An air motor swings a blasting chamber to and fro by walking a small gear round a fixed one. Design the small gear.

- Fixed gear: bronze, module 1, 120 teeth to the full circle, 20° pressure angle, 12 mm wide. The motor's axis stands 69 mm from its centre.
- Motor shaft: 8 mm, with a 2 x 2 x 14 mm key that stands 0.8 mm out of the shaft. Opposite the key, the shaft has a flat beside the teeth, on the motor's side.
- There is 8 mm of room along the shaft between the teeth and the plate that carries the motor.
- Torque: 2.5 Nm running, 3.7 Nm starting, 5 Nm stalled; it reverses up to 30 times a minute.
- Damp, dusty air. 40 a year.

The centre distance settles the teeth: 2 × 69 − 120 = 18. At module 1 the pitch diameter is 18 mm.

The stalled motor gives 5 / 0.009 = 556 N at the teeth. Over 12 mm of face, with a form factor of 0.31, that is about 150 MPa at the root, which 303 stainless stands. It doesn't rust, and it runs well against the bronze. The blank is turned, the teeth are hobbed and the keyway is broached.

The keyway is 2 mm wide and 1 mm deep in the bore, which leaves about 2.7 mm under the tooth roots. The key bears 1,250 N on 0.8 x 12 mm, 130 MPa.

Constant reversing would walk a loose gear along its shaft. A 15 mm hub, 7.5 mm long, uses the free 8 mm and holds an M4 set screw, opposite the key, that bears on the shaft's flat. It is smaller than the teeth's root circle, so the hob runs out freely.

The part in FreeCAD (millimetres):

```python
"""Pinion.

Z runs along the motor's shaft, away from the motor. The face of the motor's plate toward the teeth lies at Z = 12, and the key on +X.
"""

import FreeCAD as App
import Part
from FreeCAD import Vector
from math import acos, cos, degrees, radians, sin, tan

MODULE = 1
PINION_TEETH = 18
BACKLASH = 0.1
GEAR_X = 20
GEAR_FACE = 12
SHAFT_D = 8
PINION_HUB_D = 15
PINION_X = 12.5
KEY_W = 2
KEYWAY_TOP = 5


def polar(r, angle):
    return r * cos(radians(angle)), r * sin(radians(angle))


def toothed(teeth, z):
    """An involute spur wheel of 20 degrees with a tooth on +X."""
    pitch = MODULE * teeth / 2
    base, root, tip = pitch * cos(radians(20)), pitch - 1.25 * MODULE, pitch + MODULE

    def involute(r):
        return degrees(tan(acos(base / r)) - acos(base / r))

    def half(r):
        return 90 / teeth - degrees(BACKLASH / 2 / pitch) + involute(pitch) - involute(max(r, base))

    def at(r, way, k):
        return Vector(*polar(r, 360 * k / teeth + way * half(r)), z)

    flank = (max(root, base), pitch, tip)
    edges = []
    for k in range(teeth):
        if root < base:
            edges.append(Part.makeLine(at(root, -1, k), at(base, -1, k)))
        edges.append(Part.Arc(*[at(r, -1, k) for r in flank]).toShape())
        edges.append(Part.makeLine(at(tip, -1, k), at(tip, 1, k)))
        edges.append(Part.Arc(*[at(r, 1, k) for r in reversed(flank)]).toShape())
        if root < base:
            edges.append(Part.makeLine(at(base, 1, k), at(root, 1, k)))
        edges.append(Part.makeLine(at(root, 1, k), at(root, -1, (k + 1) % teeth)))
    return Part.Face(Part.Wire(edges))


PINION_SCREW = Vector(-PINION_HUB_D / 2, 0, (PINION_X + GEAR_X) / 2 - 0.5)

length = GEAR_X + GEAR_FACE - PINION_X

part = toothed(PINION_TEETH, GEAR_X).extrude(Vector(0, 0, GEAR_FACE))
part = part.fuse(Part.makeCylinder(PINION_HUB_D / 2, GEAR_X - PINION_X, Vector(0, 0, PINION_X)))
part = part.cut(Part.makeCylinder(SHAFT_D / 2, length, Vector(0, 0, PINION_X)))
part = part.cut(Part.makeBox(KEYWAY_TOP, KEY_W, length, Vector(0, -KEY_W / 2, PINION_X)))
part = part.cut(Part.makeCylinder(4 / 2, PINION_HUB_D / 2, PINION_SCREW, Vector(1, 0, 0)))

result = part.removeSplitter()
Part.show(result)
```
